Two aerials and a supply lead are to be held at a drone's tail, between two posts 6 mm in diameter, 14 mm either side of the centreline, that fill the 30 mm between two decks. Take the point midway between them on the lower deck as datum. A threaded SMA socket, 6.35 mm in diameter with an 8 mm hexagon behind the wall, sits 11 mm behind and 16.35 mm up, and points rearward at 34 degrees above level; it carries an 8 g rod, 108 mm long. A crosswise dipole with a hub 4 mm in diameter and 32 mm long lies 18.5 mm behind and 5.35 mm up, and its lead runs forward from the middle. Two 4.4 mm supply leads pass side by side 4.5 mm ahead, their undersides 24 mm up, and must be held down. Crashes must not snap it. Yearly quantity: 15,000.

TPU bends where a hard plastic would snap, and lets the part stretch and snap together without screws. Two sleeves, bored 5.8 mm, grip the posts and fill the full 30 mm, so the decks trap them.

Between them stands a hood with walls about 3 mm thick. Its sloping face takes the socket in a 6.5 mm hole, and two ribs 8.2 mm apart keep the hexagon from turning. An arch at the back lets the dipole's lead in. The roof runs forward as a saddle with two slots for a cable tie.

Two 5 mm prongs splay rearward to round toes. A knuckle on each has a 3.3 mm mouth, through which the 4 mm hub snaps.

The mould parts through the middle of the prongs, with 1 degree of draft either way, and a core fills the hood. The socket's hole slants across the mould's opening direction, so it is drilled in a jig.

CAD program (CadQuery, mm):

```python
"""Tail mount. About the middle between the rear posts, on the deck: two sleeves, a hood between them for the antenna, and two prongs with round toes."""

import math
import cadquery as cq

HEAD_H = 1.65  # the M3 button heads that the frame lies on
CLAMP_T = 3
ARM_T = 6
DECK_T = 3
POST_H = 30
ARM_Z = HEAD_H + CLAMP_T
ARM_TOP = ARM_Z + ARM_T
DECK_TOP = ARM_TOP + DECK_T
REAR_POST_X = -88
END_POST_Y = 14
LEAD_IN = 0.3
DRAFT, SLEEVE_D, SLEEVE_BORE = 1, 9.5, 5.8  # the mount is moulded in soft polyurethane, and its sleeves stretch over the posts
SMA_X, SMA_Z, ANTENNA_RISE = -99, 30, 34
SMA_HOLE, SMA_RIB, SMA_RIB_GAP = 6.5, 1.6, 8.2  # two ribs behind the wall keep the socket from turning
HOOD_BACK, HOOD_HALF, HOOD_R, HOOD_H, HOOD_EDGE = -14.5, 10, 6, 24, 2  # hood, prongs and toes: from the middle between the rear posts, on the deck
HOOD_FLARE, HOOD_WAIST, HOOD_BLEND = (-2.5, 17.5), (-6, 12), 6  # its sides flow into the sleeves
HOOD_T, ROOM_HALF = 3, 8.5
PRONG_Z, PRONG_D, PRONG_ENDS = 3, 5, [(-2, 12), (-21.5, 20.5)]
TOE_D, TOE_ENDS = 5.4, [(-19.5, 15), (-23.5, 25.5)]
CLIP_L, CLIP_W, CLIP_H, CLIP_Y, CLIP_MOUTH = 8, 6, 7.5, 14.5, 3.3  # the dipole's hub snaps into a knuckle at the root of each toe
ARCH_W, ARCH_H = 5, 8.5  # way for the dipole's lead
DIPOLE_X = -106.5
DIPOLE_Z = 19
DIPOLE_D = 1.5
DIPOLE_HUB = 4
DIPOLE_HUB_L = 32
TIE_X, TIE_Y, TIE_W, TIE_T = -83.5, 5, 2.5, 1
SADDLE_END, SADDLE_HALF = 8.5, 7.6  # the hood's roof runs on as a saddle, to which the supply lead is tied


def outline(corners):
    """A flat shape through corners (x, y, radius), anticlockwise."""
    points = [(x, y) for x, y, _ in corners]
    shape = cq.Sketch().polygon(points + points[:1])
    for x, y, radius in corners:
        if radius:
            shape = shape.vertices(cq.selectors.NearestToPointSelector((x, y, 0))).fillet(radius).reset()
    return shape


def both_sides(half):
    """The corners of the left half, nose to tail, and their mirror image."""
    return half + [(x, -y, radius) for x, y, radius in reversed(half)]


def drafted(plan, height):
    """A moulded wall on the plan, which narrows as it rises."""
    return cq.Workplane("XY").placeSketch(plan).extrude(height, taper=DRAFT)


def parted(plan, height):
    """A moulded wall from the deck up, widest at the height of the prongs."""
    below = drafted(plan, PRONG_Z).mirror("XY")
    return drafted(plan, height - PRONG_Z).union(below).translate((0, 0, PRONG_Z))


def rod(diameter, ends, height):
    """A level rod with round ends."""
    a, b = [cq.Vector(x, y, height) for x, y in ends]
    along = b - a
    r, length = diameter / 2, along.Length
    s = r * math.sqrt(0.5)
    return (
        cq.Workplane(cq.Plane(origin=a, xDir=along, normal=along.cross(cq.Vector(0, 0, 1))))
        .moveTo(-r, 0)
        .threePointArc((-s, -s), (0, -r))
        .lineTo(length, -r)
        .threePointArc((length + s, -s), (length + r, 0))
        .close()
        .revolve(360, (0, 0), (1, 0))
    )


def sleeve_bore(height):
    """For a post, with a lead-in at each end."""
    r, mouth = SLEEVE_BORE / 2, SLEEVE_BORE / 2 + LEAD_IN
    return (
        cq.Workplane("XZ")
        .polyline([(0, 0), (mouth, 0), (r, LEAD_IN), (r, height - LEAD_IN), (mouth, height), (0, height)])
        .close()
        .revolve(360, (0, 0), (0, 1))
    )


RISE = (-math.cos(math.radians(ANTENNA_RISE)), 0, math.sin(math.radians(ANTENNA_RISE)))
SMA_FACE = cq.Plane(origin=(SMA_X - REAR_POST_X, 0, SMA_Z - DECK_TOP), xDir=(0, 1, 0), normal=RISE)


def beyond_face(offset=0):
    """All that lies outside the slanted face for the socket."""
    return cq.Workplane(SMA_FACE).workplane(offset=offset).rect(4 * HOOD_H, 4 * HOOD_H).extrude(2 * HOOD_H)


def tail_room():
    """The hollow of the hood, open below and ahead, with the ribs for the socket and the arch for the dipole's lead."""
    back, ahead = HOOD_BACK + HOOD_T, 4 * SADDLE_END
    plan = outline(both_sides([(ahead, ROOM_HALF, 0), (back / 2, ROOM_HALF, HOOD_R), (back, HOOD_HALF - HOOD_T, HOOD_R - HOOD_T)]))
    rib_x = (SMA_RIB_GAP + SMA_RIB) / 2
    ribs = (
        cq.Workplane(SMA_FACE)
        .workplane(offset=-HOOD_T)
        .pushPoints([(-rib_x, 0), (rib_x, 0)])
        .rect(SMA_RIB, 2 * HOOD_H)
        .extrude(-SMA_RIB)
    )
    arch = (
        cq.Workplane("YZ", origin=(HOOD_BACK - 0.5, 0, 0))
        .placeSketch(outline([(-ARCH_W / 2, 0, 0), (ARCH_W / 2, 0, 0), (ARCH_W / 2 - 0.5, ARCH_H, 1.5), (0.5 - ARCH_W / 2, ARCH_H, 1.5)]))
        .extrude(2 * HOOD_T)
    )
    return drafted(plan, HOOD_H - HOOD_T).cut(beyond_face(-HOOD_T)).cut(ribs).union(arch)


def dipole_seat():
    """The round seat for the hub, which ends in the left knuckle, with its mouth and lead-in, and the groove for the wire beyond."""
    x, z, half = DIPOLE_X - REAR_POST_X, DIPOLE_Z - DECK_TOP, CLIP_MOUTH / 2
    groove = DIPOLE_D + 0.3
    return (
        cq.Workplane("XZ")
        .moveTo(x, z)
        .circle(DIPOLE_HUB / 2)
        .extrude(-DIPOLE_HUB_L / 2 - 0.2)
        .polyline([(x - half, z), (x + half, z), (x + half, CLIP_H - 0.7), (x + half + 0.5, CLIP_H), (x - half - 0.5, CLIP_H), (x - half, CLIP_H - 0.7)])
        .close()
        .extrude(-DIPOLE_HUB_L / 2 - 0.2)
        .moveTo(x, CLIP_H)
        .slot2D(2 * (CLIP_H - z) + groove, groove, 90)
        .extrude(-2 * END_POST_Y)
    )


def is_hood_edge(edge):
    """Whether the edge bounds the slanted face, or the roof behind the flare."""
    middle = edge.positionAt(0.5)
    return abs(SMA_FACE.toLocalCoords(middle).z) < 0.01 or (middle.z > HOOD_H - 0.01 and middle.x < HOOD_FLARE[0])


plan = outline(both_sides([(HOOD_T / 2, HOOD_FLARE[1], 0), (*HOOD_FLARE, 0), (*HOOD_WAIST, HOOD_BLEND), (HOOD_BACK, HOOD_HALF, HOOD_R)]))
round_plan = cq.Sketch().circle(SLEEVE_D / 2)
clip_plan = cq.Sketch().rect(CLIP_L, CLIP_W).vertices().fillet(2.5).reset()

hood = parted(plan, HOOD_H).cut(beyond_face()).edges().filter(is_hood_edge).fillet(HOOD_EDGE)
knuckle = parted(clip_plan, CLIP_H).edges(">Z").fillet(1.5).edges("<Z").fillet(HOOD_EDGE)
prong = (
    rod(PRONG_D, PRONG_ENDS, PRONG_Z)
    .union(rod(TOE_D, TOE_ENDS, PRONG_Z))
    .union(knuckle.translate((DIPOLE_X - REAR_POST_X, CLIP_Y, 0)))
    .cut(dipole_seat())
    .union(parted(round_plan, POST_H).translate((0, END_POST_Y, 0)))
)

# saddle, with two slots for the tie
saddle = (
    cq.Workplane("XY", origin=(0, 0, HOOD_H - HOOD_T))
    .box(SADDLE_END, 2 * SADDLE_HALF, HOOD_T, centered=(False, True, False))
    .edges("|Z and >X")
    .fillet(2)
    .pushPoints([(TIE_X - REAR_POST_X, side * TIE_Y) for side in (1, -1)])
    .rect(TIE_W + 0.5, TIE_T + 0.6)
    .cutThruAll()
)

bore = sleeve_bore(POST_H)
mount = (
    hood.union(prong)
    .union(prong.mirror("XZ"))
    .cut(tail_room())
    .union(saddle)
    .cut(bore.translate((0, END_POST_Y, 0)))
    .cut(bore.translate((0, -END_POST_Y, 0)))
    .cut(cq.Workplane(SMA_FACE).circle(SMA_HOLE / 2).extrude(-HOOD_T))
)

result = mount
```
